A five-pin industrial plug feeds a car charger with 32 A per phase, and this is one of its four current-carrying pins; that makes 80,000 a year. The mating socket asks for a 6 mm round pin whose tip stands 0.5 mm behind the mouth of the plug's shroud. The shroud's floor lies 45 to 48 mm behind that mouth and has a 6.3 mm hole. A stop sits 70 mm behind the mouth, and the pin must be caught between floor and stop, against both pushing and pulling. From behind comes a stranded 6 mm² core with a ferrule, which an electrician must be able to replace with a screwdriver from the side. The next pin's axis is 17.8 mm away, and at least 6 mm must remain between the metal of the two.

At 32 A the 6 mm pin carries only 32 / 28.3 = 1.1 A/mm², so brass conducts well enough. Free-cutting brass also turns and taps quickly, which counts at 80,000 a year.

The rear end is left at the full size of 7/16 inch bar, 11.1 mm, and needs no turning outside. The step to 6 mm rests on the shroud's floor, 48 mm behind the mouth, and the rear face meets the stop at 70 mm, so the pin can't move either way. Its neighbour stays 17.8 - 11.1 = 6.7 mm away.

A bore of 4.3 mm, 14 mm deep, takes the ferrule. An M4 thread runs in from the side, 7 mm from the rear end, through 3.4 mm of brass, which is nearly five turns. The screw in it presses on the ferrule. The tip has a 2 mm radius to lead it into the socket.

CAD program (OpenSCAD, mm):

```openscad
// Live pin.

$fn = 96;

PIN_D = 6;
TIP_Z = -0.5;
TIP_R = 2;
PLUG_JOINT = -48;
TERMINAL_D = 11.112;  // 7/16 inch bar, 6.7 apart
TERMINAL_END = -70;
TERMINAL_BORE = 4.3;
TERMINAL_DEPTH = 14;
TERMINAL_SCREW = -63;

// A profile of (r, z) points, revolved about z.
module turned(points) {
    rotate_extrude() polygon(points);
}

// Quarter round from the end face down to the side of the pin.
function tip_round(steps = $fn / 4) = [
    for (i = [0 : steps])
        let (a = 90 - 90 * i / steps)
        [PIN_D / 2 - TIP_R + TIP_R * cos(a), TIP_Z - TIP_R + TIP_R * sin(a)]
];

difference() {
    turned(concat(
        [[0, TIP_Z]],
        tip_round(),
        [
            [PIN_D / 2, PLUG_JOINT],
            [TERMINAL_D / 2, PLUG_JOINT],
            [TERMINAL_D / 2, TERMINAL_END],
            [TERMINAL_BORE / 2, TERMINAL_END],
            [TERMINAL_BORE / 2, TERMINAL_END + TERMINAL_DEPTH],
            [0, TERMINAL_END + TERMINAL_DEPTH + 0.3 * TERMINAL_BORE]
        ]
    ));
    translate([0, 0, TERMINAL_SCREW]) rotate([0, 90, 0])  // M4
        cylinder(r = 2, h = TERMINAL_D);
}
```
